Four keys for a slim hand control have to work seven small switches. Lengths run from one end of the case and heights from its back. The keys come through round-ended openings of 30.4 × 9.4 mm at 48, 61, 74 and 87 mm, in a cover whose underside is at 12.5 mm and top at 14 mm. The board's top is at 8.2 mm and the switches' tops at 9.8 mm: one in the middle under the first key, and two under each of the others, 9 mm to either side. Each switch needs 1.6 N. Cover bosses of 4.4 mm stand at 41 and 97 mm, 13 mm off centre. Weak fingers use it, it is wiped with disinfectant, and 3,000 are made a year.

One piece for all the keys leaves no joints under the cover and nothing to lose in assembly. Silicone stays soft and stands wiping; it is pressed from a weighed charge.

A 1 mm mat, 52 × 33 mm, lies against the cover's underside. Nine feet, 2.4 mm thick, carry it on the board, in rows between the keys, so each key bends its own patch of mat and doesn't press its neighbour's switch. Two notches in the mat clear the bosses beside the first key.

The keys are 30 × 9 mm, 0.2 mm clear of their openings, and stand 0.3 mm above the cover, so a finger finds them. Under them, seven 3 mm studs end exactly on the switches, so no travel is lost. A long key tips towards the end that is pressed.

CAD program (FreeCAD, mm):

```python
"""Keypad. Four keys on one mat."""

import FreeCAD as App
import Part
from FreeCAD import Vector

REMOTE_H = 14
KEY_X = 48
KEY_PITCH = 13
KEY_L = 30
KEY_W = 9
KEYS = [KEY_X + k * KEY_PITCH for k in range(4)]
CONTACTS = [(KEYS[0], 0)] + [(x, y) for x in KEYS[1:] for y in (-9, 9)]
FACE_SCREWS = ((41, -13), (41, 13), (97, -13), (97, 13))
REMOTE_BOARD = (122, 33, 1)
REMOTE_BOARD_Z = 7.2
MAT_Z, MAT_T, CONTACT_H = 11.5, 1, 1.6
BOSS_D = 4.4
BOARD_TOP = REMOTE_BOARD_Z + REMOTE_BOARD[2]


def key_outlines(z):
    r = KEY_W / 2
    s = KEY_L / 2 - r
    outlines = []
    for x in KEYS:
        a, b = Vector(x + r, -s, z), Vector(x + r, s, z)
        c, d = Vector(x - r, s, z), Vector(x - r, -s, z)
        edges = [
            Part.LineSegment(a, b).toShape(),
            Part.Arc(b, Vector(x, s + r, z), c).toShape(),
            Part.LineSegment(c, d).toShape(),
            Part.Arc(d, Vector(x, -s - r, z), a).toShape(),
        ]
        outlines.append(Part.Face(Part.Wire(edges)))
    return outlines


mat_l = 3 * KEY_PITCH + KEY_W + 4
mat_w = KEY_L + 3
mat = Part.makeBox(mat_l, mat_w, MAT_T,
                   Vector((KEYS[0] + KEYS[-1]) / 2 - mat_l / 2, -mat_w / 2, MAT_Z))
mat = mat.makeFillet(3, [e for e in mat.Edges if e.BoundBox.ZLength > MAT_T / 2])
for x, y in FACE_SCREWS:
    mat = mat.cut(Part.makeCylinder(BOSS_D / 2 + 0.3, MAT_T + 2, Vector(x, y, MAT_Z - 1)))

key_top = REMOTE_H + 0.3
keys = []
for outline in key_outlines(MAT_Z + MAT_T):
    key = outline.extrude(Vector(0, 0, key_top - MAT_Z - MAT_T))
    keys.append(key.makeFillet(0.4, [e for e in key.Edges if e.BoundBox.ZMin > key_top - 0.1]))

contacts = [Part.makeCylinder(1.5, MAT_Z - BOARD_TOP - CONTACT_H,
                              Vector(x, y, BOARD_TOP + CONTACT_H))
            for x, y in CONTACTS]

# feet carry the mat on the board
feet = [Part.makeCylinder(1.2, MAT_Z - BOARD_TOP, Vector(x + KEY_PITCH / 2, y, BOARD_TOP))
        for x in KEYS[:3] for y in (-14, 0, 14)]

result = mat.multiFuse(keys + contacts + feet).removeSplitter()
Part.show(result)
```
